In the left leg of a gait trainer, this part joins the ankle's drive to the plate under the patient's foot. The drive's output face, with its axis as datum, has a 32 mm centring rim 2.5 mm high, eight M4 threads on a 46 mm circle, and round it a scale ring 88 mm across that must be let 1 mm into the part; a fixed stop pin, 7.5 mm thick, stands 57 mm above the axis, reaches 7 mm past the face, and must end the travel at 15° down and 20° up. The footplate's top lies 99 mm below the axis and its middle 86 mm inward of the face, with free room from 19 mm outward to 36 mm inward; the drive peaks at 100 N m, or about 670 N under the ball of the foot, and 60 are needed a year.

The link needs accurate seats on one side and a long foot for the plate, so it is milled in one piece from 6061-T6, from both sides, and powder-coated. The hub's face toward the drive with its bore and recesses, the seats of the M4 screws, the rail's underside and the threads are masked, as the coat is thicker than the pilot's play of 0.02 mm, and between clamped faces it would creep and slacken the screws.

The hub is a 12 mm disc of 64 mm radius with a 32 mm pilot bore, a 1 mm seat for the scale ring and eight counterbored holes for the M4 screws. The stop pin runs in a blind groove 8 mm wide and 8 mm deep, so a finger can't get between. The groove sits at the top, away from the loaded neck.

The neck is 84 mm wide. The foot's offset bends it by 670 N × 80 mm, which over 2016 mm³ gives 27 MPa. Below it a rail 194 mm long, 20 mm high and 26 mm thick reaches 14 mm outward of the output face. Five M6 threads, 13 mm deep, take the footplate from below.

The part in build123d (millimetres):

```python
"""Left foot link. The ankle's axis is x = y = 0 and the drive's output face lies on z = 19; x points to the toes, y up and z inward."""

import math
from collections import namedtuple
from functools import cache
from build123d import *

CLEAR = {3: 3.4, 4: 4.5, 5: 5.5, 6: 6.6, 8: 9, 10: 11, 12: 13}  # ISO 273 clearance holes
PITCH = {3: 0.5, 4: 0.7, 5: 0.8, 6: 1, 8: 1.25, 10: 1.5, 12: 1.75, 16: 2}
CORE = {3: 2.5, 4: 3.3, 5: 4.2, 6: 5, 8: 6.8, 10: 8.5, 16: 14}
HIP_RANGE, KNEE_RANGE, ANKLE_RANGE = (-20, 100), (-5, 100), (-15, 20)  # flexion and toes up count positive
Brake = namedtuple("Brake", "d length pcd screw bore flange disc hub hub_l")
Drive = namedtuple("Drive", "size flange flange_t pcd screw body depth out_z out_d out_pcd out_n out_screw shaft bore in_d in_pcd in_screw motor stack gap rotor grip pilot plate driver_y bearing brake")
LARGE = Drive(32, 147, 11, 132, 5, 115, 32.5, 25, 97, 72, 12, 5, 44, 36, 54, 45, 4, 100, 15, 75, 62, 25, 52, 10, 123, (12, 24, 6), Brake(76, 27, 66, 4, 10, 5, 5.5, 18, 14))  # strain wave unit 32, frameless motor 100 x 15, brake 2 N m
SMALL = Drive(20, 95, 8, 84, 3, 74, 25.5, 19, 62, 46, 8, 4, 26, 21, 34, 27.5, 3, 70, 10, 51, 40, 21, 32, 8, 106, (10, 19, 5), Brake(56, 32, 48, 3, 8, 3, 5, 14, 10))  # strain wave unit 20, frameless motor 70 x 10, brake 1 N m
PILOT_DEPTH, PILOT_PLAY = 3, 0.02  # rotor shafts and links are centred on the reducer's input and output
RING_OUT = 14
RING_SEAT = 1
STOP_D = 16
STOP_GROOVE = 8
HUB_RIM = 7
LINK_HUB_T = 12
LINK_BLOCK_T = 26
LINK_NECK = 84
SOLE_Y = -105
SOLE_T = 6
FOOT_RAIL, FOOT_RAIL_H, SOLE_SCREWS, SOLE_SCREW_Z = (-64, 130), 20, (-50, -8, 34, 76, 118), 23  # the footplate is screwed under a rail of the foot link


def sin(a):
    return math.sin(math.radians(a))


def cos(a):
    return math.cos(math.radians(a))


def polar(r, a):
    return (r * cos(a), r * sin(a))


def counter_clockwise(corners):
    corners = [(*c, 0)[:3] for c in corners]
    return corners if sum(a[0] * b[1] - a[1] * b[0] for a, b in zip(corners, corners[1:] + corners[:1])) > 0 else corners[::-1]


def outline(corners, z=0):
    """A sketch through corners (x, y), or (x, y, radius)."""
    corners = counter_clockwise(corners)
    with BuildSketch(Plane.XY.offset(z)) as sketch:
        Polygon(*[c[:2] for c in corners], align=None)
        for x, y, r in corners:
            if r:
                fillet(sketch.vertices().sort_by_distance((x, y, 0))[0], r)
    return sketch.sketch


def rectangle(x0, x1, y0, y1, r=0):
    return [(x0, y0, r), (x1, y0, r), (x1, y1, r), (x0, y1, r)]


def holes(points, d, z=0, depth=None, up=False):
    """Holes from the face on z downward, or upward; without a depth they go through."""
    length = depth or 3000
    with BuildPart() as bars:
        with Locations(*[(x, y, z + (length / 2 if up else -length / 2) * bool(depth)) for x, y in points]):
            Cylinder(d / 2, length)
    return bars.part


def tapped(place, d, depth):
    """A blind thread that goes down from place, with its core hole three pitches deeper."""
    with BuildPart() as bar:
        Cylinder(d / 2, depth, align=DOWN)
        Cylinder(CORE[d] / 2, depth + math.ceil(3 * PITCH[d]), align=DOWN)
    return place * bar.part


def turned(*profile):
    """A round piece about z from its half section, as (diameter, z)."""
    with BuildPart() as piece:
        with BuildSketch(Plane.XZ):
            Polygon(*[c[:2] for c in counter_clockwise([(d / 2, z) for d, z in profile])], align=None)
        revolve(axis=Axis.Z)
    return piece.part


def sleeve(bore, d, z0, z1):
    return turned((bore, z0), (d, z0), (d, z1), (bore, z1))


def aim(at, z, x=None):
    """A place at a point, with its z along a direction."""
    return Location(Plane(origin=at, z_dir=z, x_dir=x or ((0, 1, 0) if abs(Vector(z).normalized().X) > 0.9 else (1, 0, 0))))


DOWN = (Align.CENTER, Align.CENTER, Align.MAX)


def stop_r(drive):
    return drive.flange / 2 + 1.5 + STOP_D / 2


LINK_TURNS = {"Hip": (HIP_RANGE[0] - 90, HIP_RANGE[1] - 90), "Knee": (-KNEE_RANGE[1], -KNEE_RANGE[0]), "Ankle": ANKLE_RANGE}


def stop_groove(drive, kind, width=STOP_GROOVE):
    """The way of the stop post under the hub, with half a degree to spare at each end."""
    low, high = LINK_TURNS[kind]
    with BuildSketch(Plane.XY.offset(drive.out_z)) as groove:
        SlotArc(Edge.make_three_point_arc(*(polar(stop_r(drive), 90 - a) for a in (low - 0.5, (low + high) / 2, high + 0.5))), width)
    return groove.sketch


def ring_groove(drive):
    return drive.body, drive.body + RING_OUT + 2 * PILOT_PLAY


def hub_link(drive, kind, end, necked=True):
    """A hub on the reducer's output, joined to a thick block with the corners end."""
    inner, top = drive.out_z + LINK_HUB_T, max(c[1] for c in end)
    with BuildPart() as link:
        with BuildSketch(Plane.XY.offset(drive.out_z)) as plan:
            if drive is LARGE:  # full size only over the stop's way
                Circle(ring_groove(drive)[1] / 2 + HUB_RIM)
                add(Pos(0, 0, -drive.out_z) * stop_groove(drive, kind, 2 * HUB_RIM))
            else:
                Circle(stop_r(drive) + HUB_RIM)
            add(outline(end))
            if necked:
                add(outline(rectangle(-LINK_NECK / 2, LINK_NECK / 2, top - 1, 0)))
                fillet([v for v in plan.vertices() if abs(abs(v.X) - LINK_NECK / 2) < 0.01], 7)
            else:
                make_hull()
        extrude(amount=LINK_HUB_T)
        extrude(outline(end, inner - LINK_BLOCK_T), LINK_BLOCK_T - LINK_HUB_T)
        add(holes([(0, 0)], drive.flange + 4, drive.out_z, drive.out_z), mode=Mode.SUBTRACT)
        add(holes([(0, 0)], drive.pilot, drive.out_z, PILOT_DEPTH, up=True), mode=Mode.SUBTRACT)
        add(sleeve(*ring_groove(drive), drive.out_z, drive.out_z + RING_SEAT), mode=Mode.SUBTRACT)
        extrude(stop_groove(drive, kind), STOP_GROOVE, dir=(0, 0, 1), mode=Mode.SUBTRACT)
        with Locations((0, 0, inner)):
            with PolarLocations(drive.out_pcd / 2, drive.out_n):
                CounterBoreHole(CLEAR[drive.out_screw] / 2, drive.out_screw, drive.out_screw + 0.5)
    return link.part


SOLE_TOP = SOLE_Y + SOLE_T


@cache
def make_left_foot_link():
    with BuildPart() as link:
        add(hub_link(SMALL, "Ankle", rectangle(*FOOT_RAIL, SOLE_TOP, SOLE_TOP + FOOT_RAIL_H, 4)))
        for x in SOLE_SCREWS:
            add(tapped(aim((x, SOLE_TOP, SOLE_SCREW_Z), (0, -1, 0)), 6, 13), mode=Mode.SUBTRACT)
    return link.part


result = make_left_foot_link()
```
